A trim key on a toy transmitter is pressed at either end, and each end works its own switch. Datum: centre of the key at the height of the switch tops, x along the key, z toward the pilot, in mm.

- Two switches at x ±5: plungers 2.4 across, bodies 4.5 square, travel 0.5.
- Circuit board at z -3.76, free between the switches.
- Case: opening 11.7 x 5.1, with a level seat round its inside at z 1.85. Two half-round notches, radius 1.4, lie across the key with their axis at x 0, z 1.15.
- The panel's face is near z 6.9 at two of the keys and z 4.2 at the other two; the key should stand proud at all four.
- A press at one end must never work both switches.
- The key is laid in from behind and can't fall out. It sits among chromed controls and should match them.
- 400,000 a year.

Pressed at one end, a key that only floated on its switches could sink as a whole and work both. So this one rocks. A half-round axle of 1.3 mm radius lies in the case's notches, and two small legs stand between the switches on the board. Their soles are arcs about the axle, 0.03 mm off the board, so the key can turn but not sink. At 6° of rock the end over a plunger moves 5 x tan 6° = 0.53 mm, just over the switch's travel.

A flange of 12.6 x 6.2 mm keeps the key behind the opening. It is 1.15 mm thick and has 0.7 mm of room above it for the end that rises.

The top stands at z 8.4 with a 0.5 mm hollow for the fingertip. Inside, the key is cored to even its walls. The core stops at x ±3.7, so solid flange lies over both plungers. ABS is moulded and then chrome plated to match its neighbours.

CAD program (CadQuery, mm):

```python
"""Trim key. A rocker over two switches; z = 0 lies on them. Its legs' soles are arcs about its axle, so a press at one end lifts the other."""

import cadquery as cq

DRAFT = 1.0
TRIM = (10, 4.2)
TRIM_Z = 24.8
TX_BOARD_Z, TX_BOARD_THICK = 11, 1.6
TACT_HIGH = 3.8
TRIM_LEG, TRIM_LEG_Y = (2.2, 1.1), 3.05      # a trim key rocks on two legs that stand on the board
KEY_Z = TX_BOARD_Z + TX_BOARD_THICK + TACT_HIGH - 0.04      # the keys press lightly on their domes
TRIM_FLANGE = 1.15


def oblong(width, length, r):
    """A rectangle with round corners, as a sketch."""
    return cq.Sketch().rect(width, length).vertices().fillet(r)


high, flange, span = TRIM_Z - KEY_Z, TRIM_FLANGE, 2 * TRIM_LEG_Y + TRIM_LEG[1]
sole = (
    cq.Workplane("XZ", origin=(0, 0, flange))
    .circle(KEY_Z + flange - TX_BOARD_Z - TX_BOARD_THICK - 0.03)
    .extrude((span + 1) / 2, both=True)
)
legs = (
    cq.Workplane("YX")
    .pushPoints([(TRIM_LEG_Y, 0), (-TRIM_LEG_Y, 0)])
    .rect(TRIM_LEG[1], TRIM_LEG[0])
    .extrude(5, taper=DRAFT)
    .intersect(sole)
)
# axle, in two notches of the case
axle = (
    cq.Workplane("XZ", origin=(0, 0, flange))
    .moveTo(1.3, 0)
    .threePointArc((0, 1.3), (-1.3, 0))
    .close()
    .extrude(span / 2, both=True)
)
top = (
    cq.Workplane("XY", origin=(0, 0, flange))
    .placeSketch(oblong(TRIM[0] + 0.2, TRIM[1] + 0.2, 0.9))
    .extrude(high - flange, taper=DRAFT)
)
dish = cq.Workplane("XZ", origin=(0, 0, high + 19.5)).circle(20).extrude(4, both=True)
hollow = (
    cq.Workplane("XY")
    .placeSketch(oblong(TRIM[0] - 2.6, TRIM[1] - 2.3, 0.6))
    .extrude(high - 1.8, taper=DRAFT)
)

result = (
    cq.Workplane("XY")
    .placeSketch(oblong(TRIM[0] + 2.6, TRIM[1] + 2, 1))
    .extrude(flange)
    .union(cq.Workplane("XY").rect(2.8, span).extrude(flange))
    .union(top)
    .union(axle)
    .union(legs)
    .cut(dish)
    .cut(hollow)
)
```
